Design the metal sheath of one hairpin heating element for a water tank. Distances are from the sealing shoulder of the plug that carries it, positive away from the tank.

- Two parallel legs, 15 mm apart, pass through 6.6 mm holes in the plug, which is solid from −16 to 8. They are joined there pressure-tight.
- Both open ends stand at 18, where insulating beads close them.
- Inside lie a coil and its end pins, 2.7 mm across, in packed insulating powder. At least 1 mm of powder must surround them.
- The coil gives 667 W and starts at −100. The heated surface may carry 8 W/cm² at most.
- Nothing may reach deeper than −370.
- Water at 98 °C and 10 bar surrounds it.
- Each heater has two: 20,000 a year.

The heat load sets the length. At 8 W/cm², 667 W needs 83 cm². I choose 6.5 mm tube, which fits the plug's holes with room for braze, and take the bend's outside to −336. Each leg is heated for 225 mm and the bend adds 24 mm: 474 mm in all, or 97 cm². That gives 6.9 W/cm² and stays clear of the depth limit.

The wall is 0.5 mm. Its 5.5 mm bore leaves 1.4 mm of powder round the coil, and 10 bar causes only 1 × 6.5 / (2 × 0.5) = 6.5 MPa.

The material is stainless 316, for hot water and for brazing. The tube starts wider and straight, is filled, and is then rolled down to pack the powder. After annealing it is bent once, to a 7.5 mm centreline radius, which brings the legs exactly 15 mm apart. Both legs stay straight, so they slide into the plug together.

The part in OpenSCAD (millimetres):

```openscad
// Narrow sheath.

$fn = 96;

LEG_PITCH = 15;
SHEATH_D = 6.5;
TIP = -336;
SHEATH_WALL = 0.5;
SHEATH_END = 18;
outer = SHEATH_D;
inner = SHEATH_D - 2 * SHEATH_WALL;

r = LEG_PITCH / 2;
bend = TIP + SHEATH_D / 2 + r;

module section() {
    translate([r, 0])
        difference() {
            circle(d = outer);
            circle(d = inner);
        }
}

module leg() {
    linear_extrude(height = SHEATH_END - bend)
        section();
}

module hairpin() {
    rotate([-90, 0, 0])
        rotate_extrude(angle = 180)
            section();
}

translate([0, 0, bend])
    union() {
        leg();
        mirror([1, 0, 0]) leg();
        hairpin();
    }
```
